This pin is the main hinge of a lifting boom, between the boom's two cheeks and the top of the mast. Measured from the boom's middle plane, the cheeks are 8 mm thick and reach from 45 to 53 mm on each side, with 30.2 mm holes. Between them, the mast holds two lined bushes of 30.04 mm bore, each 26 mm long, with their outer faces at 44.5 mm. The hinge carries about 15 kN while the boom swings slowly through 87 degrees. The pin must turn with the cheeks and not in them. For that, a 5 mm keeper plate lies on the left cheek's outer face, fixed to it by an M6 screw 42 mm behind the axis, with two 9 mm screw holes 7.5 mm above and below the axis. Assembly is from the right, in the open air. 150 a year.

The bushes set the diameter, and 15 kN on two of them is 15,000 / (2 x 30 x 26), about 10 MPa, which suits slow swinging. In the pin, 7.5 kN acts some 18 mm from the middle of each cheek, so it bends by about 135 N m, or 51 MPa. It is turned from 42CrMo4 to 29.96 mm and zinc plated.

The shank is 107 mm long, 1 mm more than the distance over the cheeks, so the head cannot squeeze them onto the bushes. The head, 42 mm across and 6 mm thick, stops the pin at the right cheek. A stem of 14 mm diameter and 45 mm length stands on it.

Two M8 threads, 18 mm deep, in the plain end take the keeper's screws. Because they stand off the axis, they stop the pin from turning as well as from coming out.

CAD program (CadQuery, mm):

```python
"""Pivot pin: z runs to the right along its axis, from the plain end, 53 mm left of the boom's middle plane; y is up."""

import math
import cadquery as cq

PLATE = 8
LEAD_IN = 0.5
OUTER = 90
PIVOT_PIN = [(29.96, OUTER + 2 * PLATE + 1), (42, 6), (14, 45)]
KEEPER_SCREWS = [(0, -7.5), (0, 7.5)]


def tapped(size, depth, pitch, core):
    """A blind thread up from the origin, with the core hole three pitches deeper and its drill point."""
    deep = depth + 3 * pitch
    tip = deep + core / 2 / math.tan(math.radians(59))
    return (
        cq.Workplane("XZ")
        .polyline([(0, 0), (size / 2, 0), (size / 2, depth), (core / 2, depth), (core / 2, deep), (0, tip)])
        .close()
        .revolve(360, (0, 0, 0), (0, 1, 0))
    )


(shank, shank_length), (head, head_length), (stud, stud_length) = PIVOT_PIN

part = (
    cq.Workplane("XY")
    .circle(shank / 2)
    .extrude(shank_length)
    .faces("<Z")
    .edges()
    .chamfer(LEAD_IN)
)
part = (
    part.union(
        cq.Workplane("XY", origin=(0, 0, shank_length))
        .circle(head / 2)
        .extrude(head_length)
        .edges("%CIRCLE")
        .chamfer(LEAD_IN)
    )
    .union(
        cq.Workplane("XY", origin=(0, 0, shank_length + head_length))
        .circle(stud / 2)
        .extrude(stud_length)
        .faces(">Z")
        .edges()
        .chamfer(LEAD_IN)
    )
)

for x, y in KEEPER_SCREWS:
    part = part.cut(tapped(8, 18, 1.25, 6.8).translate((x, y, 0)))

result = part
```
